Foam enters a dispensing gun through this part, which receives the can's valve stem and holds down the seat of a check valve.

Heights are from a faced land, 14 mm across, on the gun's adapter:
- the adapter's inside thread, 10 x 0.75, runs from the land down to -8.8 mm;
- a PTFE seat washer, 9.1 mm outside with a 4 mm hole, lies below with its free top face at -8.8 mm, and must be squeezed by 0.2 mm;
- the can's stem needs a socket 8.5 mm across and 4.5 mm deep, with its mouth at +12.4 mm.

The squeeze must not depend on how hard the part is tightened; 3 Nm is intended. Users take it out to clean the valve. It holds 10 bar, is wetted by foam and flushed with acetone, and cured foam must not cling to it. Quantity: 50,000 a year.

The squeeze has to be set by length and not by torque, so the part is a hollow screw with a hard stop. Its hexagon seats metal to metal on the land, and its foot reaches 9.0 mm below, which is 0.2 mm into the washer.

I turn it from 14 mm hexagon bar in 6061-T6 aluminium, so the spanner flats come with the bar, and coat it with PTFE against clinging foam.

The hexagon is 3.5 mm high. Above it the body is round, 13.2 mm across, with 2.35 mm of wall round the stem's socket. A 4 mm passage runs on from the socket and matches the washer's hole.

Under the hexagon a 1.5 mm undercut lets the shoulder close fully on the land. The foot is a plain 8.8 mm nose, 1 mm long, which enters below the thread and presses the washer flat.

The model, in CadQuery:

```python
"""Valve housing. z runs up toward the can, and the adapter's land is at z = 51.3."""

import math

import cadquery as cq

RELIEF_WIDTH = 1.5
ARM_TOP = 51
HOUSING_D, HOUSING_TOP, STEM_SOCKET_D, STEM_SOCKET_DEPTH = 13.2, 63.7, 8.5, 4.5  # socket for the can's valve stem
HOUSING_AF, HOUSING_HEX_TOP, HOUSING_SHOULDER = 14, 54.8, ARM_TOP + 0.3  # the hexagon is tightened on a faced land of the adapter
HOUSING_THREAD = (10, 0.75)
HOUSING_TAP_END = 42.5
INLET_D = 4
SEAT_D = 9.1
SEAT_T = 2
SEAT_LEDGE, SEAT_SQUEEZE = HOUSING_TAP_END - SEAT_T, 0.2  # the seated housing squeezes the washer by this much
HOUSING_FOOT = SEAT_LEDGE + SEAT_T - SEAT_SQUEEZE


def relief(thread):
    """Diameter of the undercut behind an outside thread."""
    return round(thread[0] - 1.4 * thread[1], 1)


def round_solid(*points):
    """A solid of revolution whose outline runs through (diameter, z) corners."""
    corners = [(0, points[0][1]), *points, (0, points[-1][1])]
    return (
        cq.Workplane("XZ")
        .polyline([(d / 2, z) for d, z in corners])
        .close()
        .revolve(360, (0, 0), (0, 1))
    )


HOUSING_NOSE = [(SEAT_D - 0.3, HOUSING_FOOT), (SEAT_D - 0.3, HOUSING_TAP_END + 0.8), (HOUSING_THREAD[0], HOUSING_TAP_END + 1.4)]
HOUSING_CORNERS = HOUSING_AF + 1.8
HOUSING_HEAD = [(HOUSING_D - 1, HOUSING_TOP), (HOUSING_D, HOUSING_TOP - 0.5), (HOUSING_D, HOUSING_HEX_TOP), (HOUSING_AF + 0.2, HOUSING_HEX_TOP), (HOUSING_CORNERS, HOUSING_HEX_TOP - 0.5)]


def hexagon(across_flats, start, end):
    radius = across_flats / 2 / math.cos(math.pi / 6)
    corners = [(radius * math.cos(i * math.pi / 3), radius * math.sin(i * math.pi / 3)) for i in range(6)]
    return cq.Workplane("XY", origin=(0, 0, start)).polyline(corners).close().extrude(end - start)


neck = HOUSING_SHOULDER - RELIEF_WIDTH
housing = (
    round_solid(*HOUSING_NOSE, (HOUSING_THREAD[0], neck), (relief(HOUSING_THREAD), neck), (relief(HOUSING_THREAD), HOUSING_SHOULDER),
                (HOUSING_CORNERS, HOUSING_SHOULDER), *HOUSING_HEAD[::-1])
    .intersect(hexagon(HOUSING_AF, HOUSING_FOOT, HOUSING_TOP))
    .faces(">Z")
    .workplane(origin=(0, 0, HOUSING_TOP))
    .cboreHole(INLET_D, STEM_SOCKET_D, STEM_SOCKET_DEPTH)
)

result = housing
```
